- Sleeve that holds an air motor's stacked parts together and lets the motor slide in its housing.
- Datum: front face of the stack. The stack is 28.9 mm round and 48.5 mm long, with two flats 22 mm apart; exhaust flows along them to the rear.
- A screwed plug, M30 x 1, closes the rear. Its thread lies 52.5 to 61.5 mm behind the datum, and it clamps the stack with up to 5 kN.
- A spring, 25 mm outside, presses on the stack's front face.
- Ahead of the stack, a buffer ring 26 mm inside and 32.4 mm outside stops the sleeve at the end of its slide.
- Housing: nylon bore, 32 mm. The sleeve slides about 4 mm in all, some 5,900 times a minute, in oily, damp exhaust air.
- Yearly need: 6,000.

Everything here happens between a 28.9 mm stack and a 32 mm bore. I make the sleeve 31.8 mm outside and 29 mm inside, from C45 steel tube. The outside is ground and hard chromed, because it rubs all day in damp air.

The 29 mm bore is also the core size for M30 x 1, so the rear is tapped without a step. The thread runs 11.5 mm deep, 2.5 mm past the plug's own thread, so the plug tightens on the stack and not on the thread's end. Beside the thread 0.9 mm of wall remains: 5,000 N / 87 mm² = 57 MPa.

At the front a lip 2.5 mm long closes in to 25.6 mm. It holds the stack, lets the 25 mm spring through and gives the buffer a broad face to meet.

The part in CadQuery (millimetres):

```python
"""Main liner."""

import cadquery as cq

EDGE = 0.3
MOTOR_BORE = 32
NOSE_LINER_X = 3
NOSE_LINER_L = 35
FLANGE_T = 3
FLOAT_FRONT = 5.5
BUFFER_L = 15
LINER_D, LINER_BORE, LIP_D, LIP_L, LINER_THREAD, LINER_TAPPED = MOTOR_BORE - 0.2, 29, 25.6, 2.5, 30, 11.5
HEAD_T = 4.5
GASKET_T = 0.5
CYLINDER_L = 30
CHEST_L = 11
PLATE_T = 2.5
ADAPTOR_NOSE = 4
ADAPTOR_T = 9
FRONT_SPRING_L = BUFFER_L + FLOAT_FRONT + LIP_L
SPRING_X = NOSE_LINER_X + NOSE_LINER_L + FLANGE_T
HEAD_X = SPRING_X + FRONT_SPRING_L
CYLINDER_X = HEAD_X + HEAD_T + GASKET_T
CHEST_X = CYLINDER_X + CYLINDER_L
ADAPTOR_X = CHEST_X + CHEST_L + PLATE_T
MOTOR_END = ADAPTOR_X + ADAPTOR_NOSE + ADAPTOR_T

length = MOTOR_END - HEAD_X

liner = (
    cq.Workplane("YZ", origin=(-LIP_L, 0, 0))
    .circle(LINER_D / 2)
    .extrude(LIP_L + length)
    .faces("<X").edges().chamfer(0.5)
    .faces(">X").edges().chamfer(EDGE)
    .faces(">X").workplane(origin=(0, 0, 0))
    .hole(LIP_D)
    .faces(">X").workplane(origin=(0, 0, 0))
    .cboreHole(LINER_BORE, LINER_THREAD, LINER_TAPPED, length)
)

result = liner
```
